Background: a two-metre electric aeroplane has a small swept fin, and this is the moving part behind it. Datum: the foot of the hinge line.

- The hinge line leans 20° aft and lies in the fin's left skin. The fin is about 5.5 mm thick along it, and meets it until 90 mm above the datum.
- The tail cone's top is 0.8 mm below the datum and must not be touched.
- Hinge: bonded tape, 10 mm wide, 0.3 mm thick, from 2 to 78 mm along the line, flush with the skin.
- Travel: 25° each way.
- Horn: 1.5 mm thick, on the right side, 7.5 mm up the hinge line. Its foot lies 3 to 9.5 mm behind the line, its rod hole 12.3 mm from it.
- Torque: 0.43 N m when the servo stalls; the air asks for far less.
- Outdoors, skins to 60 °C. Quantity: 60 a year.

At 5.5 mm thick in front and 1 mm at the trailing edge, there is little to gain by hollowing. About 93 x 22 mm at a mean of 3 mm, with the bevel and the tape's recess taken off, is 6.0 cm³, or 6 g of PA12. I print it solid, which also leaves no powder to remove.

The outline carries on the fin's section. Above the point where the hinge line leaves the fin, the rudder forms the whole tip. The foot is cut level at the datum, clear of the cone.

With the hinge in the left skin, turning to the right closes the gap on the other side. The front face is therefore bevelled by 25°, starting 0.3 mm behind the line. A recess takes the tape. The skin itself lies about 0.1 mm inside the hinge line, so with a floor only half the tape's thickness inside the line, 0.15 mm, the tape would stand about 0.25 mm proud. The floor therefore lies 0.4 mm inside the line, which makes the recess 0.3 mm deep and the tape flush within 0.1 mm. The fin's designer is asked to sink the fin's recess by the same 0.25 mm, and the wall under it as well. The tape then bends 0.25 mm inside the line, which takes 2% off the horn's arm and nothing off the bevel's clearance.

The horn's slot, 6.8 x 1.8 mm, goes in from the right and stops before the left skin, so the foot is bonded on its sides and end. The bevel leaves little in front of it: that wall is 1.5 mm thick at the slot's floor, but would run out to 0.1 mm at the right skin, which won't print. The foot's place is given, so the slot is open in front from where the wall is down to 0.9 mm. Over those last 1.8 mm the foot's front edge shows, at least 0.25 mm behind the bevel, and only its sides and back are bonded. Glue that comes out there is wiped off, so that it can't foul the fin.

The part in CadQuery (millimetres):

```python
"""Rudder. x runs aft, y to the right and z up, from the aeroplane's origin; the foot of the hinge line lies at RUDDER_AT."""

import math
import cadquery as cq

GLUE = 0.15
LOOSE = 0.3
HORN_T, HORN_DEPTH, HORN_FOOT = 1.5, 10, (3, 9.5)
TAPE_W = 10
TAPE_T = 0.3
HINGE_GAP = 0.3
RUDDER_SLOPE = 5  # of the skin under the tape
EDGE_T = 1
FIN_ROWS = [(14, 772, 875, 0.09), (60, 809, 890.5, 0.1), (82, 835, 897.5, 0.11), (103, 866, 904, 0.13), (111, 885, 906, 0.16), (114, 896, 905, 0.22)]
RUDDER_AT, RUDDER_SWEEP, RUDDER_THROW, RUDDER_ARM = (853, -2.8, 20.5), 20, 25, 12.3  # hinged in the left skin
RUDDER_HORN_AT, RUDDER_TAPE_SPAN = 7.5, (2, 78)
RUDDER_TAPE_SINK = 0.25  # from the hinge line in to the tape's middle, which brings the tape flush with the skin


def turn(axis, angle):
    return cq.Location((0, 0, 0), axis, angle)


def pad(x, y, z, at=cq.Location()):
    """A block between two values on each axis."""
    corner = at * cq.Location((x[0], y[0], z[0]))
    return cq.Workplane(cq.Plane(corner)).box(x[1] - x[0], y[1] - y[0], z[1] - z[0], centered=False)


def foil_half(s, chord, thick):
    """Half thickness at the fraction s of the chord: a four-digit section with a blunt trailing edge."""
    return 5 * thick * chord * (0.2969 * math.sqrt(s) - 0.126 * s - 0.3516 * s ** 2 + 0.2843 * s ** 3 - 0.1036 * s ** 4) + EDGE_T / 2 * s


def foil(z, x0, x1, thick):
    """A section across Z."""
    chord = x1 - x0
    edges = []
    for side in (-1, 1):
        spots = []
        for t in (k / 10 for k in range(11)):
            spots.append(cq.Vector(x0 + chord * t * t, side * foil_half(t * t, chord, thick), z))
        ways = [cq.Vector(0, spots[1].y - spots[0].y, 0), (spots[-1] * 3 - spots[-2] * 4 + spots[-3]) * 0.5]
        edges.append(cq.Edge.makeSpline(spots, tangents=ways, parameters=list(range(11)), scale=False))
    return cq.Wire.assembleEdges([edges[0], cq.Edge.makeLine(edges[0].endPoint(), edges[1].endPoint()), edges[1]])


def hinge_wedge(throw):
    """What a control surface may fill behind its hinge line, seen along it; the bevel lets it swing away from the taped skin."""
    return [(HINGE_GAP, 0), (HINGE_GAP, 20), (90, 20), (90, -20), (HINGE_GAP + 20 * math.tan(math.radians(throw)), -20)]


# a hinge's y axis is its line, and z points out of the taped skin
RUDDER = cq.Location(RUDDER_AT) * turn((0, 1, 0), RUDDER_SWEEP) * turn((1, 0, 0), 90)
RUDDER_TAPE = RUDDER * turn((0, 1, 0), RUDDER_SLOPE)
RUDDER_HORN = RUDDER * cq.Location((0, RUDDER_HORN_AT, -RUDDER_ARM)) * turn((1, 0, 0), 90)

RUDDER_BED = (RUDDER_TAPE_SPAN[0] - LOOSE, RUDDER_TAPE_SPAN[1] + LOOSE)

fin_body = cq.Workplane(obj=cq.Solid.makeLoft([foil(*row) for row in FIN_ROWS], True))

wedge = (
    cq.Workplane(cq.Plane(RUDDER * cq.Location((0, -20, 0)) * turn((1, 0, 0), 90)))
    .polyline(hinge_wedge(RUDDER_THROW))
    .close()
    .extrude(-140)
)

tape_bed = pad(
    (-TAPE_W / 2 - LOOSE, TAPE_W / 2 + LOOSE),
    RUDDER_BED,
    (-TAPE_T / 2, 5),
    RUDDER_TAPE * cq.Location((0, 0, -RUDDER_TAPE_SINK)),
)

# The bonded foot of a horn whose hole is the frame's origin.
slot_width = (-HORN_T / 2 - GLUE, HORN_T / 2 + GLUE)
horn_slot = pad((HORN_FOOT[0] - GLUE, HORN_FOOT[1] + GLUE), (0, HORN_DEPTH + GLUE), slot_width, RUDDER_HORN)
slot_front = pad((0, HORN_FOOT[0]), (0, HORN_DEPTH - 1.2), slot_width, RUDDER_HORN)  # opens the slot in front, where the bevel would leave a wall under 0.9

rudder = (
    fin_body
    .intersect(wedge)
    .cut(pad((800, 900), (-20, 20), (0, RUDDER_AT[2])))
    .cut(tape_bed)
    .cut(horn_slot)
    .cut(slot_front)
)

result = rudder
```
